- Carries the nodding head of a toy dog, and turns a lever's kick into a toss of the nose. All sizes are from the neck pin's axis and the dog's middle plane.
- Pin: steel, 2 mm, crosswise, held by chassis bosses whose faces are 10.2 mm to each side.
- Lever knuckle: a 3 mm round bar, centred 19.5 mm below and 1.2 mm behind the pin, from 2.8 mm right of the middle plane to beyond 7 mm left. It kicks forward with about 9 N, 2.25 times a second.
- Head: two screw bosses 12.5 mm above the pin, 6.5 mm to each side, with faces 1.65 mm behind the pin's axis. Screws are 2.3 mm and go in from the front.
- The chassis is open above the pin over 26 mm of width, about 7 mm ahead of the pin and 4 mm behind.
- Nod: up to 9.5°. The head weighs about 40 g; other stops take a child's hand.
- 200,000 a year, used indoors.

The bracket is a rocker: a blade above the pin for the head, a finger below it for the knuckle. It is moulded in ABS and parted in its middle plane, so both halves pull along the pin. That forms the pin's bore from both ends. It also lets the screw holes be slots, open to the sides, with no slides in the mould.

The hub is 20 mm long, which leaves 0.2 mm at each boss and holds the head square. The blade is 19 mm wide and about 3.3 mm thick.

The finger is 9 mm wide. It is 1.6 mm thick where the knuckle strikes and thickens to 3.7 mm towards the hub, as the bending grows. At 9 N the stress stays near 10 MPa all along: 12.5 mm below the pin, for example, 9 × 7 = 63 N mm acts on a section 2 mm thick. That is low enough for a kick at every step.

The model, in build123d:

```python
"""Neck bracket. The head's weight holds its finger against the lever's knuckle. A hand on the head is taken by the chin on the body below, and by the jaw's steps on the chassis above.
It is drawn in side view from the pin's axis and the middle plane: X points to the tail, Y up, and Z along the pin to the dog's left.
NECK, KNUCKLE and BRACKET_SCREW_Z are places in the whole dog, and only their differences count here."""

import math
from build123d import *

DRAFT = 1
RIB_DRAFT = 0.6
LEAD_IN = 0.3
CLEAR_D = 2.6
PIN_SLIP = 2.05
NECK = Vector(12, 89.5)
LEVER_HUB = 4.6
KNUCKLE = Vector(13.2, 70)
KNUCKLE_D = 3
BRACKET_W, BLADE_T, BLADE_H, FINGER_W = 20, 3.2, 17, 9
BRACKET_SCREW_X = 6.5
BRACKET_SCREW_Z = 102


def facet(*corners):
    return Face(Wire.make_polygon(corners))


def patch(x0, x1, y0, y1, z=0):
    return facet((x0, y0, z), (x1, y0, z), (x1, y1, z), (x0, y1, z))


def peg(at, way, d, length, draft=DRAFT):
    """A round boss or core pin that is d across at 'at', and widens by the draft along 'way'."""
    plane = Plane(at, z_dir=way)
    return Solid.make_cone(d / 2, d / 2 + length * math.tan(math.radians(draft)), length, plane) if draft else Solid.make_cylinder(d / 2, length, plane)


def bore(at, way, d, depth, drafted=0):
    """A hole with a lead-in at its mouth; a deep one narrows to d over the drafted length."""
    plane, mouth = Plane(at, z_dir=way), d / 2 + drafted * math.tan(math.radians(RIB_DRAFT))
    walls = [(mouth + LEAD_IN, 0), (mouth - (mouth - d / 2) * LEAD_IN / (drafted or 1), LEAD_IN), *[(d / 2, drafted)] * (LEAD_IN < drafted < depth), (d / 2, depth)]
    return Solid.revolve(facet(*(plane.from_local_coords((r, 0, z)) for r, z in [(0, 0), *walls, (0, depth)])), 360, Axis(plane.origin, way))


face, reach = (KNUCKLE - NECK).X - KNUCKLE_D / 2, (NECK - KNUCKLE).Y + 1.1
with BuildPart() as bracket:
    add(peg((0, 0, BRACKET_W / 2), (0, 0, -1), LEVER_HUB, BRACKET_W / 2))
    extrude(patch(-BLADE_T / 2 - 0.1, BLADE_T / 2 + 0.1, 1.2, BLADE_H), BRACKET_W / 2 - 0.5, (0, 0, 1), taper=RIB_DRAFT)
    with BuildSketch():
        Polygon((face - 1.6, -1), (face - 1.6, -reach), (face, -reach), (face, -reach + 5), (1.8, -1), align=None)
    extrude(amount=FINGER_W / 2, dir=(0, 0, 1), taper=RIB_DRAFT)
    screw = Vector(-BLADE_T, BRACKET_SCREW_Z - NECK.Y, BRACKET_SCREW_X)  # slots for the head's two screws
    add(peg(screw, (1, 0, 0), CLEAR_D, 2 * BLADE_T, 0), mode=Mode.SUBTRACT)
    extrude(patch(-BLADE_T, BLADE_T, screw.Y - CLEAR_D / 2, screw.Y + CLEAR_D / 2, screw.Z), BRACKET_W / 4, (0, 0, 1), taper=-DRAFT, mode=Mode.SUBTRACT)
    add(bore((0, 0, BRACKET_W / 2), (0, 0, -1), PIN_SLIP, BRACKET_W / 2, BRACKET_W / 2 - 3), mode=Mode.SUBTRACT)
    mirror(about=Plane.XY)

result = bracket.part
```
